- Two of these keep the top plate of a screw jack upright and stop it from turning while it rises 50 mm.
- Heights from the jack's mounting face, plate down.
- Graphite-plugged bronze bush in the housing: bore 20.06 mm, from 12 to 62 mm.
- Top plate: underside at 83 mm, 12 mm thick, with a 20 mm pocket 4 mm deep above each shaft. A screw can come down through it.
- Below the bush the way is free to −100 mm, through a 24 mm hole in the base the jack stands on.
- Side load: up to 270 N at the plate, from braking and from the nut's torque.
- It must use the whole bush at full lift.
- Indoor dust, no regular oiling at the bush.
- 1,600 a year.

A dry bronze bush needs a hard and smooth shaft, so this is C45, turned, ground, hard-chromed and polished to 19.96 mm over the chrome. That leaves 0.10 mm of play.

The length follows from the stroke. The top sits 4 mm deep in the plate's pocket and the shaft is 131 mm long, so with the plate raised its lower end is at 6 mm, still 6 mm below the bush. All 50 mm of bush then guide it.

Full lift is also the worst case for bending, with 71 mm free between bush and plate: 270 N × 71 mm = 19 N m, or 25 MPa, with a deflection of about 0.02 mm.

An M8 thread, 16 mm deep in the top end, pulls the shaft into its pocket. Both ends have a 0.7 mm chamfer, which leads the shaft into bush and pocket.

The model, in build123d:

```python
"""Guide shaft. Its top end is at z = 0, which is 87 mm above the jack's mounting face with the plate down."""

from build123d import *

deck_z = 380
deck_t = 30
deck_pad, pad_pocket = (8, 22, 6), (26, 4)  # squeezed from 6.35; the pads let the deck bend and the frame twist without cocking the guides
stroke = 50
shelf_z = 253
guide_d = 20
guide_pocket = 4
slip = 0.04  # off a shaft that slides or locates
top_plate_t = 12
top_plate_z = deck_z - deck_t + pad_pocket[1] - deck_pad[2] - top_plate_t - shelf_z
guide_length = top_plate_z + guide_pocket + stroke - 6
PITCH = {3: 0.5, 4: 0.7, 5: 0.8, 6: 1, 8: 1.25, 10: 1.5, 12: 1.75}
DOWN = (Align.CENTER, Align.CENTER, Align.MAX)


def turned(*points):
    """A solid of revolution about z from (diameter, z) points."""
    with BuildPart(mode=Mode.PRIVATE) as part:
        with BuildSketch(Plane.XZ):
            Polygon(*[(d / 2, z) for d, z in points], align=None)
        revolve(axis=Axis.Z)
    return part.part


def blind_thread(size, depth, drilled=None):
    """A tapped hole below z = 0, with the tap drill running on past it."""
    core, drilled = size - PITCH[size], drilled or depth + 3 * PITCH[size]
    return turned((0, 0), (size, 0), (size, -depth), (core, -depth), (core, -drilled), (0, -drilled - 0.18 * core))


with BuildPart() as shaft:
    Cylinder((guide_d - slip) / 2, guide_length, align=DOWN)
    chamfer(shaft.edges().filter_by(GeomType.CIRCLE), 0.7)
    add(blind_thread(8, 16), mode=Mode.SUBTRACT)

result = shaft.part
```
